- Job: the show surface of a rosewood box's top, around flush brass inlay. When the box is open, this face lies on the table.
- Datum: centre of the 250 x 400 mm top.
- Below: a flat plywood core, to which it is glued.
- Edge: brass covers the outer 11.5 mm all round, and an 18.5 mm square at each corner.
- Borders: brass stems 2 mm wide, centred 15 mm from each edge, 209 and 359 mm long and centred on their sides. They carry 13 and 22 leaves, 7 mm wide at 16 mm pitch, pointing inward and reaching 7.6 mm from the stem's centre line.
- Centre: a brass frame, 26.4 x 80.4 mm outside, its long side along the 400 mm. A 20 x 74 mm brass plaque and a line of veneer round it, both separate pieces, fill the frame.
- All the brass is 1.5 mm thick and must finish level with this piece. Borders and frame stand on the same core.
- Room humidity 35 to 75%.
- 120 a year.

The surface has to match a rosewood box and finish level with 1.5 mm brass, so this is a 1.5 mm rosewood veneer. At the brass's own thickness, every opening can go right through. The core then sets the depth of wood and metal alike, and no pockets have to be cut to depth.

Laser cutting suits 70 small leaf shapes and needs no tooling. The sheet is 226.9 x 376.9 mm, which leaves 0.05 mm to the edge brass. Each opening has the same 0.05 mm all round for glue.

The narrowest wood is between a stem's end and a corner plate, 1.9 mm. Outside each stem, a strip 2.4 mm wide and up to 359 mm long hangs on two such necks. On two sides of the sheet it runs across the grain, so it would snap in handling. Veneer tape therefore goes over the face before the sheet is lifted off the laser's bed, and comes off when the sheet is glued down. Varnish goes over it after it is glued, because the face will rub on tables.

CAD program (CadQuery, mm):

```python
"""Top veneer. As thick as the brass, and cut through for it."""

import math

import cadquery as cq

DEPTH = 250
LENGTH = 400
VENEER = 1.5
GLUE = 0.05
BAND = 11.5
ARRIS = 1
CAP = 18.5
PLAQUE_W, PLAQUE_L, STRING = 20, 74, 1.6
INLAY_R = 0.6  # corners of the plaque's frame
BORDER_IN, STEM, LEAF, LEAF_PITCH = 15, 2, 7, 16
TOP_EDGES = [(0, DEPTH, LENGTH), (90, LENGTH, DEPTH), (180, DEPTH, LENGTH), (270, LENGTH, DEPTH)]


def leaf_cutter():
    """One leaf with a rounded tip, with room for glue."""
    flank = ((LEAF / 2) ** 2 + (LEAF + 1) ** 2) / LEAF  # radius of the sides
    tip = STEM / 2
    flank_x = LEAF / 2 - flank
    tip_y = math.sqrt((flank - tip) ** 2 - flank_x**2)
    # where the side runs into the tip
    reach = (flank + GLUE) / (flank - tip)
    x, y = flank_x * (1 - reach), tip_y * reach
    half = LEAF / 2 + GLUE
    return (
        cq.Workplane("XY")
        .moveTo(-half, 0)
        .radiusArc((-x, y), flank + GLUE)
        .radiusArc((x, y), tip + GLUE)
        .radiusArc((half, 0), flank + GLUE)
        .close()
        .extrude(-VENEER)
    )


def border_cutter(run):  # a stem with a row of plain leaves
    length = run - 2 * (CAP + STEM)
    leaf = leaf_cutter().val()
    leaves = (
        cq.Workplane("XY")
        .rarray(LEAF_PITCH, 1, int(length / LEAF_PITCH), 1)
        .eachpoint(lambda loc: leaf.moved(loc))
    )
    return (
        cq.Workplane("XY")
        .slot2D(length + 2 * GLUE, STEM + 2 * GLUE)
        .extrude(-VENEER)
        .union(leaves)
    )


caps = (
    cq.Workplane("XY")
    .rarray(DEPTH - CAP, LENGTH - CAP, 2, 2)
    .rect(CAP + 2 * GLUE, CAP + 2 * GLUE)
    .extrude(-VENEER)
    .edges("|Z")
    .fillet(ARRIS + GLUE)
)

plaque = (
    cq.Workplane("XY")
    .rect(PLAQUE_W + 2 * (2 * STRING + GLUE), PLAQUE_L + 2 * (2 * STRING + GLUE))
    .extrude(-VENEER)
    .edges("|Z")
    .fillet(INLAY_R + GLUE)
)

result = (
    cq.Workplane("XY")
    .rect(DEPTH - 2 * (BAND + GLUE), LENGTH - 2 * (BAND + GLUE))
    .extrude(-VENEER)
    .cut(caps)
    .cut(plaque)
)
for turn, run, across in TOP_EDGES:
    border = border_cutter(run).translate((0, BORDER_IN - across / 2, 0))
    result = result.cut(border.rotate((0, 0, 0), (0, 0, 1), turn))
```
